The left prong of a pallet carrier needs a deck over its frame, which also shields a cable chain from the fork slot beside it; x is from the machine's centre plane, y rearward from the drive axle and z from the ground. Frame supports at z = 167 have M5 threads at x = -345 and -508 for y = -320, -50, 150 and 350, and one at (-430, 560); the prong's walls also reach z = 167, the inner at x = -365.5 to -371.5 and the outer at x = -527 to -532 as far back as y = 415, behind which only the edge of a 2 mm corner cover lies under the deck's rim; the deck surface lies at z = 170, from the front cover's edge at y = -345 to the body's outline at x = -534 and y = 605 with a 60 mm corner, and a pallet runner 132 wide and 1,200 long, which also lies on the front cover, can put 500 kg on the two. Fork guides reach x = -309, the cable chain starts at x = -314, moving parts pass below z = 95, and a fixed arm crosses the slot's edge at y = 440 to 480, z = 98 to 104, past which the cover must lift straight off; 300 a year are needed.

One sheet of 3 mm S235, laser-cut and bent once, makes both deck and shield. The skirt fills x = -310 to -313, between the fork guides and the cable chain, and ends at z = 100, above the moving parts. A notch 50 long and 9 high clears the fixed arm by 5, so the cover lifts off with the forks parked.

The frame carries the pallet and the sheet only spreads the load. Where it spans 155 between the prong's walls, 500 kg under a runner 1,200 × 132 gives about 62 MPa. That sum doesn't cover the rear corner: behind y = 415 the outer wall is lower, and the sheet has only the inner wall, the support at (-430, 560) and the corner cover's thin edge under it. Set a fully loaded pallet on the first cover, and see that this corner springs back flat, before the series is cut.

Nine flush M5 screws hold it. Their holes are 7 wide, because a normal 5.5 hole would run the countersink almost through the sheet. This way 0.9 of straight land remains.

The part in FreeCAD (millimetres):

```python
"""Left prong cover. Here z = 0 is the deck surface, 170 above the ground; it is drawn for the right side and mirrored."""

import math

import FreeCAD as App
import Part
from FreeCAD import Vector

HALF_W, HALF_L, CORNER_R = 534, 605, 60
DECK_Z = 170
COVER_T = 3
SEAM = 1
SLOT_OUT = 310
SLOT_Y = -345
OUTER_SKIRT_Z = 100
LUG_Y = 560
OUTER_RIBS = (-320, -50, 150, 350)
OUTER_SCREWS_X = (345, 508)
LUG_SCREW_X = 430
PARK_Y = 460
REST_L = 40
REST_Z = 104
SUNK = 2.24


def block(x0, x1, y0, y1, z0, z1):
    return Part.makeBox(x1 - x0, y1 - y0, z1 - z0, Vector(x0, y0, z0))


DOWN = Vector(0, 0, -1)

PRONG_COVER_SCREWS = [(x, y) for x in OUTER_SCREWS_X for y in OUTER_RIBS] + [(LUG_SCREW_X, LUG_Y)]
COVER_HOLE = 7  # wide enough to leave a land under the countersink


def cover_screw_holes(points):
    sunk_d = SUNK * 5
    tools = []
    for x, y in points:
        top = Vector(x, y, 0)
        hole = Part.makeCylinder(COVER_HOLE / 2, COVER_T, top, DOWN)
        sink = Part.makeCone(sunk_d / 2, COVER_HOLE / 2, (sunk_d - COVER_HOLE) / 2, top, DOWN)
        tools.append(hole.fuse(sink))
    return tools


def channel(x0, x1, y, depth, t):
    """Profile at y: sheet with its outer face at 0, bent down at x0 on a radius of one thickness."""
    def point(x, z):
        return Vector(x, y, z)

    def line(a, b):
        return Part.LineSegment(a, b).toShape()

    cx, cz = x0 + 2 * t, -2 * t
    k = math.sqrt(0.5)
    edges = [
        line(point(x0, -depth), point(x0, cz)),
        Part.Arc(point(x0, cz), point(cx - 2 * t * k, cz + 2 * t * k), point(cx, 0)).toShape(),
        line(point(cx, 0), point(x1, 0)),
        line(point(x1, 0), point(x1, -t)),
        line(point(x1, -t), point(cx, -t)),
        Part.Arc(point(cx, -t), point(cx - t * k, cz + t * k), point(x0 + t, cz)).toShape(),
        line(point(x0 + t, cz), point(x0 + t, -depth)),
        line(point(x0 + t, -depth), point(x0, -depth)),
    ]
    return Part.Face(Part.Wire(edges))


def rest_notches():
    """The skirt is open from 5 above the fixed arm down to its lower edge, so that the cover lifts off with the forks parked."""
    return block(-HALF_W, HALF_W, PARK_Y - REST_L / 2 - 5, PARK_Y + REST_L / 2 + 5, -DECK_Z, REST_Z + 5 - DECK_Z)


def make_right_prong_cover():
    profile = channel(SLOT_OUT, HALF_W, HALF_L, DECK_Z - OUTER_SKIRT_Z, COVER_T)
    cover = profile.extrude(Vector(0, -(HALF_L - SLOT_Y - SEAM), 0))
    # rounded corner of the deck
    corner = [e for e in cover.Edges
              if e.CenterOfMass.distanceToPoint(Vector(HALF_W, HALF_L, -COVER_T / 2)) < 0.01]
    cover = cover.makeFillet(CORNER_R, corner)
    return cover.cut(cover_screw_holes(PRONG_COVER_SCREWS) + [rest_notches()])


part = make_right_prong_cover()

result = part.mirror(Vector(0, 0, 0), Vector(1, 0, 0))
Part.show(result)
```
